- The hollow motor shaft of a robot's joint drive, turning at up to 3,600 rpm and 6 N m.
- Datum: its gear end.
- A Ø19 tube, which turns slowly with the joint, passes right through.
- 0 to 11 mm: wave generator, bore 24, driven by a flat 0.8 mm deep.
- About 14 mm: a seal lip for Ø25.
- 16 to 23 and 44 to 51 mm: ball bearings, bore 25, pressed on.
- 25 to 43 mm: magnet ring, bore 28.05, bonded, fitted from the rear.
- 51 to 58.4 mm: slip clutch parts, bore 25.12. Two friction discs, at 54.4 and 57.4 mm, are driven by a flat 0.6 mm deep.
- 59.4 to 63.4 mm: clutch nut, M25 × 0.5, clamping with 235 N.
- 64 to 69 mm: encoder ring, bore 23, pressed against a shoulder.
- 1,500 a year.

Everything slides on from one end or the other, so the diameters must fall towards both. The body is Ø28 in the middle, for the magnets. Forward it steps to Ø25 and Ø24, rearward to Ø25, the thread and Ø23. The steps down from Ø28 stop the two bearings, the step to Ø23 stops the encoder ring, and a Ø30 collar 1 mm wide stops the magnet ring.

The bore is Ø20, which clears the tube by 0.5 mm all round. That leaves walls of 2 mm at the gear end and 1.5 mm at the tail. They are thin but lightly loaded. At the wave generator's flat only 1.2 mm is left, and there 6 N m gives 6,000 / (2 × 380 × 1.2) = 7 MPa of shear.

I turn it from C45, cut the thread, and quench and temper it. That gives only about 25 HRC, while the seal's lip rubs at π × 25 × 3,600 / 60,000 = 4.7 m/s, which calls for 55 HRC. So the lip's track, from 12 to 16 mm, is induction-hardened to 55 HRC and then plunge-ground, because a spiral left by the wheel would pump grease past the lip. The seats are then ground in one holding, so both bearings and the encoder ring run true to each other. The clutch's flat is cut through the thread to the rear, so the discs can slide on. It lies outside the Ø23 tail and leaves that seat whole.

The part in CadQuery (millimetres):

```python
"""Large rotor shaft. Z = 0 is the joint's seam; the gear end, from which the brief measures, is at Z = 16, and the tail's end at Z = 85."""

import math
import cadquery as cq

PRESS = 0.01  # interference of a bearing or an encoder hub on its seat
BOND = 0.02  # play of the wave generator, of the bearings' rings in their seats, and of the tool flange's dowels


class Large:
    """J1 to J3. Heights run from the joint's seam into the shell that holds the cartridge."""

    gear_z = 29  # the gear's mounting flange
    cam_z, cam_d, cam_flat = 16, 24, 0.8  # wave generator
    journal_d, bearing_w = 25, 7
    front_z, rear_z, back_z = 32, 60, 75  # the rotor's bearings; outside of the housing's back
    shaft_d, shaft_bore, tail_d = 28, 20, 23


ROTOR_SEAT = 2
WELL = 5
CLUTCH_Z, CLUTCH_T, TAIL_FLAT = 0.4 - WELL, 1, 0.6  # the star's two friction discs, and the flat that drives them
STAR_Z = CLUTCH_Z + CLUTCH_T
STAR_T = 2
HUB_Z = 5
SHAFT_END = 10


def chamfered(corners):
    """Corners (r, z) or (r, z, chamfer) of a closed outline, as plain points."""
    points = []
    for before, (r, z, *cut), after in zip(corners[-1:] + corners[:-1], corners, corners[1:] + corners[:1]):
        for other in (before, after) if cut else ():
            step = cut[0] / math.dist(other[:2], (r, z))
            points.append((r + (other[0] - r) * step, z + (other[1] - z) * step))
        points += [] if cut else [(r, z)]
    return points


def rotor_seat_z(size):
    return size.front_z + size.bearing_w + ROTOR_SEAT


def rotor_shaft_outline(size):
    """The rear journal carries the clutch too; the thread for its nut and the seat of the encoder ring follow."""
    cam, journal, body, thread, tail = (size.cam_d - BOND) / 2, (size.journal_d + PRESS) / 2, size.shaft_d / 2, size.journal_d / 2, (size.tail_d + PRESS) / 2
    cam_end, front, collar = size.gear_z - 2, size.front_z + size.bearing_w, rotor_seat_z(size)
    star, hub, end = (size.back_z + z for z in (STAR_Z + STAR_T, HUB_Z, SHAFT_END))
    return [
        (size.shaft_bore / 2, size.cam_z), (cam, size.cam_z, 0.3), (cam, cam_end), (journal, cam_end + 1), (journal, front), (body, front),
        (body, collar - 1), (body + 1, collar - 1), (body + 1, collar), (body, collar), (body, size.rear_z, 0.3), (journal, size.rear_z),
        (journal, star), (thread, star + 0.4), (thread, hub, 0.3), (tail, hub), (tail, end, 0.3), (size.shaft_bore / 2, end),
    ]


def cam_flat(size):
    """The flat that drives the wave generator."""
    return (size.cam_d / 2 - size.cam_flat, 0, size.gear_z - 2)


def tail_flat(size):
    """The flat that drives the friction discs."""
    return (size.journal_d / 2 - TAIL_FLAT, 0, size.back_z + CLUTCH_Z)


size = Large

shaft = (
    cq.Workplane("XZ")
    .polyline(chamfered(rotor_shaft_outline(size)))
    .close()
    .revolve(360, (0, 0, 0), (0, 1, 0))
)
for flat, towards_end in ((cam_flat(size), -size.gear_z), (tail_flat(size), size.gear_z)):
    shaft = shaft.cut(
        cq.Workplane("XY", origin=flat)
        .center(size.cam_d / 2, 0)
        .rect(size.cam_d, size.cam_d)
        .extrude(towards_end)
    )

result = shaft
```
